The belly plate is the bottom skin of a farm drone's centre frame, used outdoors in rain and mud; 40 are needed a year. With x across and y rearward from the frame's centre, it carries two 25 mm rails at x = ±184.5, y -326 to 300 (M5 at y = -316, -60, 100, 288), M5 bolts at x = ±110 for a 20 mm front beam at y = -316 and 25 mm cross beams at y = -133 and 287.5, and leg bolts M5 at x = ±184.5, y = ±205 and ±255. Front arm seats, 45 × 60 mm, sit at (±238, -231) along arms 43° from x, each with M5 screws at ±13 along and ±24.5 across, of which only the outer two pass through this plate, and 5 mm pins at ±24.5 across; each arm pulls outward with 2.7 kN. A 312 × 156 mm battery passes through at y = -226, and hopper lids open between x = ±172, y -120 to 160. A control box needs M3 threads at (±101, 225 and 265), aerials M6 at (±135, 260).

The load lies in the plane of the plate, so flat sheet suits it. I laser-cut it from 3 mm 6061-T6 and anodise it against the wet.

The pins set the thickness. Two 5 mm pins a seat bear on 2 × 5 × 3 = 30 mm², so 2.7 kN gives 90 MPa. The seat screws pass through 5.5 mm holes and only clamp. The inner two holes at each seat stay empty, since their screws come from above and end in the seat. The pin holes are reamed together with the seats, so that both pins share the load.

The outline follows the rails with 4 mm to spare and grows an ear under each front seat, out to x = ±278. The rear has no ears, since no arm sits there. Two large windows leave room for the battery and the hopper lids, with a 25 mm strip between them under the cross beam. A third, smaller window opens over the control box.

The M3 and M6 threads are tapped straight into the plate, which saves loose nuts above the box and the aerials.

The model, in FreeCAD:

```python
"""Belly plate."""

import math
import FreeCAD as App
import Part
from FreeCAD import Vector

SIDES = (-1, 1)
CLEAR = {3: 3.4, 4: 4.5, 5: 5.5, 8: 8.5}  # clearance holes
PLATE = 3
RAIL_W = 25
BAY_X = 172
RAIL_X = BAY_X + RAIL_W / 2
FRAME_FRONT, FRAME_REAR = -326, 300
CROSS_Y = (-133, FRAME_REAR - RAIL_W / 2)
CROSS_BOLT_X = 110
FRONT_W = 20
FRONT_Y = FRAME_FRONT + FRONT_W / 2
LEG_Y, SOCKET_BOLT = 230, 25
SHORT_BOLT_Y = (-60, 100)
REAR_BOLT_Y = 288
SEAT_X = 238
SEAT_Y = 231
ARM_HEADING = 43
SADDLE_BOLT_Y = 24.5
SADDLE_BOLTS = [(i * 13, j * SADDLE_BOLT_Y) for i in SIDES for j in SIDES]
SHEAR_PIN = (5, 12)
WHIP_AT = (135, 260)
CASE_Y = 245
CASE_SCREWS = [(i * 101, j * 20) for i in SIDES for j in SIDES]


def polar(radius, degrees):
    return radius * math.cos(math.radians(degrees)), radius * math.sin(math.radians(degrees))


def draw(corners, thickness):
    """A plate with a closed outline; the third number rounds that corner."""
    points = [Vector(x, y, 0) for x, y, radius in corners]
    arcs = []
    for i, (x, y, radius) in enumerate(corners):
        corner = points[i]
        back = (points[i - 1] - corner).normalize()
        ahead = (points[(i + 1) % len(points)] - corner).normalize()
        half = back.getAngle(ahead) / 2
        setback = radius / math.tan(half)
        middle = (back + ahead).normalize() * (radius / math.sin(half) - radius)
        arcs.append((corner + back * setback, corner + middle, corner + ahead * setback))
    edges = []
    for i, (start, middle, end) in enumerate(arcs):
        edges.append(Part.Arc(start, middle, end).toShape())
        edges.append(Part.LineSegment(end, arcs[(i + 1) % len(arcs)][0]).toShape())
    return Part.Face(Part.Wire(edges)).extrude(Vector(0, 0, thickness))


def mirrored(half):
    """The corners of an outline that is symmetric about x = 0."""
    return [*half, *[(-c[0], *c[1:]) for c in reversed(half)]]


def round_holes(points, d):
    return [Part.makeCylinder(d / 2, PLATE, Vector(x, y, 0)) for x, y in points]


def seat_point(along, across):
    """A point on the front arm seat at +x, in plan, mirrored to +y."""
    (ax, ay), (bx, by) = polar(along, ARM_HEADING), polar(across, ARM_HEADING + 90)
    return SEAT_X + ax + bx, SEAT_Y + ay + by


def both_sides(points):
    return [(i * x, y) for x, y in points for i in SIDES]


EDGE_X = BAY_X + RAIL_W + 4
EAR = [(EDGE_X, 148, 20), (*seat_point(26, -35), 6), (*seat_point(26, 35), 6)]
REAR_EDGE = [*EAR, (EDGE_X, FRAME_REAR, 4)]
FRONT_EDGE = [(EDGE_X, FRAME_FRONT, 3), (EDGE_X, -FRAME_REAR, 10), *[(x, -y, r) for x, y, r in reversed(EAR)]]
REAR_SEAT_BOLTS = both_sides([seat_point(*p) for p in SADDLE_BOLTS])
FRONT_SEAT_BOLTS = [(x, -y) for x, y in REAR_SEAT_BOLTS]
FRONT_LEG_BOLTS = both_sides([(RAIL_X, -LEG_Y + j * SOCKET_BOLT) for j in SIDES])
REAR_LEG_BOLTS = [(x, -y) for x, y in FRONT_LEG_BOLTS]
CORNER_BOLTS = both_sides([(RAIL_X, REAR_BOLT_Y)])
STUDS = CORNER_BOLTS + REAR_LEG_BOLTS
RAIL_BOLTS = both_sides([(RAIL_X, y) for y in SHORT_BOLT_Y] + [(CROSS_BOLT_X, y) for y in CROSS_Y])
FRONT_BOLTS, FRONT_CORNERS = both_sides([(CROSS_BOLT_X, FRONT_Y)]), both_sides([(RAIL_X, FRONT_Y)])
REAR_PINS = both_sides([seat_point(0, j * SADDLE_BOLT_Y) for j in SIDES])
FRONT_PINS = [(x, -y) for x, y in REAR_PINS]
WHIPS = both_sides([WHIP_AT])


def window(half_width, y0, y1, radius=6):
    return draw(mirrored([(half_width, y0, radius), (half_width, y1, radius)]), PLATE)


def belly_flat():
    flat = draw(mirrored([*FRONT_EDGE, REAR_EDGE[-1]]), PLATE)
    windows = [
        window(BAY_X, FRAME_FRONT + FRONT_W, CROSS_Y[0] - RAIL_W / 2, 3),
        window(BAY_X, CROSS_Y[0] + RAIL_W / 2, CASE_Y - 34, 3),
        window(45, CASE_Y - 20, CASE_Y + 20),
    ]
    holes = round_holes(FRONT_SEAT_BOLTS + FRONT_LEG_BOLTS + RAIL_BOLTS + FRONT_BOLTS + FRONT_CORNERS + STUDS, CLEAR[5])
    return flat.cut(windows + holes)


# Threads are plain at the major diameter
bores = (
    round_holes([(x, CASE_Y + y) for x, y in CASE_SCREWS], 3)
    + round_holes(WHIPS, 6)
    + round_holes(FRONT_PINS, SHEAR_PIN[0])
)

result = belly_flat().cut(bores)
Part.show(result)
```
